Please design the rotor of a small axial pump for a pool cleaner. It should push 30 litres a minute straight down at 1,650 rpm, turning counter-clockwise seen from above, with 19 mN m available.

All distances are below the step in the motor's shaft. A washer, 6 across, fills the first 0.5 mm. From the step the shaft is 2.5 mm thick, with a flat 0.9 mm from its axis, and it ends at 14. Its M2.5 thread starts at 8.5. The lock nut is 5 across flats and 2.75 high, and needs room for a socket.

The rotor runs in a fixed duct of 25 mm radius. Water enters the duct from the side, above 0.5, and a fixed grille crosses it at 15.

A jam can bring 0.14 N m. Chlorinated water, grit and bits of leaf pass through. We build 30,000 a year.

Flow sets the blades. With a 24 mm tip radius, a 7.5 mm hub radius and a 20 mm pitch, one turn sweeps 20 × π(24² − 7.5²) = 32,700 mm³. At 27.5 turns a second that is 54 litres a minute without slip, so 30 leaves a wide margin for losses. The tips clear the duct by 1 mm, which lets grit pass.

Four blades cover 72° each. The 18° left between neighbours lets the mould's parting drop from one blade to the next, so two plain halves open without unscrewing. Measured upright, the blades thin from about 2.7 mm at the hub to 1.6 mm at the tip.

Glass-filled polypropylene is stiff and bears chlorine. A D-shaped bore, 9.5 mm long, takes a jam's torque on the shaft's flat, and the nut clamps the hub against the washer. The nut sits in a recess over 11 mm wide, which admits the socket. The hub is hollowed from above too, to avoid a thick core.

The model, in CadQuery:

```python
"""Impeller. Axial impeller: counter-clockwise it drives the water down. Heights run upward, with the shaft's step at 27"""

import cadquery as cq

SHAFT_D = 3.175
SHAFT_SEAT = 2.5
SHAFT_FLAT = 0.9
SHAFT_STEP, WASHER = 27, (2.7, 6, 0.5)  # ISO 7089 M2.5
IMPELLER_R, IMPELLER_HUB, IMPELLER_TOP, NUT_SEAT = 24, 7.5, SHAFT_STEP - WASHER[2], 17
BLADES, BLADE_PITCH, BLADE_ARC, BLADE_Z, BLADE_T = 4, 20, 72, 17, (2.8, 1.6)  # thicker at the root
IMPELLER_FOOT, IMPELLER_RIM = 14, 24


def profile(*points):
    """A half section through (radius, height) points."""
    return cq.Workplane("XZ").polyline(points).close()


def blade_path():
    return cq.Wire.makeHelix(BLADE_PITCH, BLADE_PITCH * BLADE_ARC / 360, IMPELLER_HUB, center=cq.Vector(0, 0, BLADE_Z))


root, tip = BLADE_T
blade = profile(
    (IMPELLER_HUB - 1, BLADE_Z - root / 2),
    (IMPELLER_R, BLADE_Z - tip / 2),
    (IMPELLER_R, BLADE_Z + tip / 2),
    (IMPELLER_HUB - 1, BLADE_Z + root / 2),
).sweep(blade_path(), isFrenet=True)

waist = (IMPELLER_FOOT + IMPELLER_RIM) / 2
part = (
    profile(
        (0, NUT_SEAT), (5.7, NUT_SEAT), (5.8, IMPELLER_FOOT), (IMPELLER_HUB - 0.05, IMPELLER_FOOT),
        (IMPELLER_HUB, waist), (IMPELLER_HUB - 0.05, IMPELLER_RIM), (5.7, IMPELLER_RIM),
        (5.6, NUT_SEAT + 2.5), (3.6, NUT_SEAT + 2.5), (3.5, IMPELLER_TOP), (0, IMPELLER_TOP),
    )
    .revolve(360, (0, 0), (0, 1))
    .faces(">Z").edges("%CIRCLE").fillet(0.5)
)
for i in range(BLADES):
    part = part.union(blade.rotate((0, 0, 0), (0, 0, 1), i * 360 / BLADES))

bore_depth = IMPELLER_TOP - NUT_SEAT
flat = (
    cq.Workplane("XY", origin=(SHAFT_FLAT + 0.04, 0, NUT_SEAT))
    .box(SHAFT_D, SHAFT_D, bore_depth, centered=(False, True, False))
)
bore = (
    cq.Workplane("XY", origin=(0, 0, NUT_SEAT))
    .circle(SHAFT_SEAT / 2 + 0.04)
    .extrude(bore_depth)
    .cut(flat)
)

result = part.cut(bore)
```
